A pavement robot needs a cover over the front of its right wheel. Three are made a year. Measure x outward from the robot's middle, y forward from the axle, z up from the floor.

- Tyre: 310 mm across, 72 wide, centred at x 243, z 155. The cover is fitted from the side, over the mounted wheel.
- Skirt behind, at y 18: the cover is glued to it before both go on, and the surfaces run on flush. The skirt's top is an arc of radius 210 about the axle, its side lies at x 303, with a 27 mm radius between them and a flat disc of radius 182 at x 305. Two 3 mm pins reach 3 mm across, at x 296.5, z 170 and x 267, z 358.
- Front bar: top at z 135. An M5 screw comes up through it from below at x 243, y 180, once the cover is on.
- Front post: x 173 to 193, y 105 to 125.
- Body panel above: begins at z 372, side at x 225, front at y 130. A 29 mm radius joins side and front, and a 32 mm one runs from the panel out into the cover's top.
- Rain, sun, grit, and knocks from shoes.

The surface curves two ways and only three are needed, so I print it in ASA, which stands sunlight, and paint it. A mould would not pay.

The wall is 3 mm. Inside it the tyre has 52 mm of room round its tread and 21 mm beside it, enough for grit and a soft tyre. Along the seam to the skirt a rib reaches 9 mm in from the outer face. It gives the joint its area, and 9 mm eyes in it take the two pins.

The side toward the robot's middle is cut to a radius of 166 mm, 11 mm outside the tyre, so the piece slides on over the wheel. The corner round the front post is cut away too.

The nose would otherwise hang free, so a lug 15 mm wide and 12 high stands on the front bar. Its 6 mm hole takes a heat-set M5 insert for the bar's screw. The raised disc carries on from the skirt, 2 mm proud.

CAD program (FreeCAD, mm):

```python
"""Right fender. x runs to the robot's left and y to its rear, so both have the opposite sign to the brief's; z is the same."""

import math
import FreeCAD as App
import Part
from FreeCAD import Vector

X, Y, Z = Vector(1, 0, 0), Vector(0, 1, 0), Vector(0, 0, 1)
FAR = 1200  # beyond the robot, for open-ended cuts
HALF = 10
BASE_Z = 125
BASE_TOP = BASE_Z + HALF
RAIL_X = 183
FRONT_BAR_Y = -180
AXLE_Z = 155
WALL = 3
RIB = 9  # depth of the rib along each seam
SKIRT_Z = BASE_TOP
FENDER_R, FENDER_IN_X, FENDER_RIM_R = 210, RAIL_X - HALF, 166
ARCH_R, ARCH_X = 182, 305  # flat disc on the fender's side
SKIRT_X = 303
SKIRT_EDGE_R, FLARE_R = 27, 32
BODY_X = 225
FACE_Y = -130
FACE_EDGE_R = 29
BAY_X = -RAIL_X - HALF
SEAM_LOW_Z = 372
SEAM_FENDER_Y = -18
SEAM_PIN_HOLE = 3.2
SEAM_PIN_DEPTH = 6.5
SEAM_EYE_D = 9
BOSS_D = 15
FENDER_LUG_X, FENDER_LUG_H = 243, 12  # holds the fender's nose down on the front bar
INSERTS = {3: (4, 4), 4: (5, 6), 5: (6, 7)}  # heat-set: hole, length


def near(a, b):
    return abs(a - b) < 0.01


def span(x0, x1, y0, y1, z0, z1):
    """A box between two corners."""
    return Part.makeBox(x1 - x0, y1 - y0, z1 - z0, Vector(x0, y0, z0))


def rod(at, along, d, length):
    return Part.makeCylinder(d / 2, length, at, along)


def skin(t):
    """The shell around the right fender as one solid, t inside the outer surface: fender and the body behind it."""
    radius, foot = FENDER_R - t, SKIRT_Z - 10 - t
    inner, outer = -FENDER_IN_X - t, t - SKIRT_X
    diagonal = radius * math.sqrt(0.5)
    arc = Part.Arc(Vector(inner, -radius, AXLE_Z), Vector(inner, -diagonal, AXLE_Z + diagonal), Vector(inner, 0, AXLE_Z + radius)).toShape()
    sides = Part.makePolygon([
        Vector(inner, 0, AXLE_Z + radius),
        Vector(inner, 0, foot),
        Vector(inner, -radius, foot),
        Vector(inner, -radius, AXLE_Z),
    ])
    fender = Part.Face(Part.Wire([arc] + sides.Edges)).extrude(Vector(outer - inner, 0, 0))
    # the rounding runs on from the arch down the straight front edge
    rim = [e for e in fender.Edges if near(e.CenterOfMass.x, outer) and isinstance(e.Curve, Part.Circle)]
    fender = fender.makeFillet(SKIRT_EDGE_R - t, rim)

    body = span(t - BODY_X, 0, FACE_Y + t, 0, foot, SEAM_LOW_Z + 100)
    corner = [e for e in body.Edges if near(e.CenterOfMass.x, t - BODY_X) and near(e.CenterOfMass.y, FACE_Y + t)]
    body = body.makeFillet(FACE_EDGE_R - t, corner)

    whole = fender.fuse(body).removeSplitter()
    # the flare follows the arch round the body's corner and across its face
    root = [e for e in whole.Edges if near(e.CenterOfMass.x, t - BODY_X) and isinstance(e.Curve, Part.Circle)]
    return whole.makeFillet(FLARE_R + t, root)


def skirt_pins():
    """Two to the seam."""
    wall, top = SKIRT_X - SEAM_PIN_DEPTH, FENDER_R - SEAM_PIN_DEPTH
    ledge, low = SKIRT_X - SKIRT_EDGE_R - RIB, SKIRT_Z + 35
    places = [(wall, low), (ledge, AXLE_Z + math.sqrt(top ** 2 - SEAM_FENDER_Y ** 2))]
    return [Vector(-round(x, 1), SEAM_FENDER_Y, round(z, 1)) for x, z in places]


def shell_wall():
    """The fender's wall, with a rib along each seam."""
    limits = span(-FAR, 1 - FENDER_IN_X, -FAR, SEAM_FENDER_Y, SKIRT_Z, SEAM_LOW_Z)
    room = skin(WALL).common(span(-FAR - 1, 2 - FENDER_IN_X, -FAR, SEAM_FENDER_Y - WALL, SKIRT_Z - 1, SEAM_LOW_Z - WALL))
    wall = skin(0).common(limits).cut(room).cut(skin(RIB))
    for at in skirt_pins():
        wall = wall.fuse(rod(at, Vector(0, -1, 0), SEAM_EYE_D, WALL))
        wall = wall.cut(rod(at, Vector(0, -1, 0), SEAM_PIN_HOLE, WALL))
    return wall


def arch_disc():
    depth = ARCH_X - SKIRT_X + WALL / 2
    disc = Part.makeCone(ARCH_R, ARCH_R + depth / 3, depth, Vector(-ARCH_X, 0, AXLE_Z), X)
    return disc.common(span(-FAR, 1 - FENDER_IN_X, -FAR, SEAM_FENDER_Y, SKIRT_Z, SEAM_LOW_Z))


section = shell_wall().fuse(arch_disc())
section = section.cut(span(BAY_X, 0, FACE_Y, 0, 0, FAR))
section = section.cut(span(BAY_X, 0, -FAR, 0, AXLE_Z + FENDER_RIM_R + RIB, FAR))
section = section.cut(rod(Vector(0, 0, AXLE_Z), Vector(-1, 0, 0), 2 * FENDER_RIM_R, -BAY_X))  # passes over the tyre

lug = span(-FENDER_LUG_X - BOSS_D / 2, -FENDER_LUG_X + BOSS_D / 2, WALL / 2 - FENDER_R, FRONT_BAR_Y + BOSS_D / 2, SKIRT_Z, SKIRT_Z + FENDER_LUG_H)
section = section.fuse(lug)
section = section.cut(rod(Vector(-FENDER_LUG_X, FRONT_BAR_Y, SKIRT_Z), Z, INSERTS[5][0], FENDER_LUG_H))

result = section.removeSplitter()
Part.show(result)
```
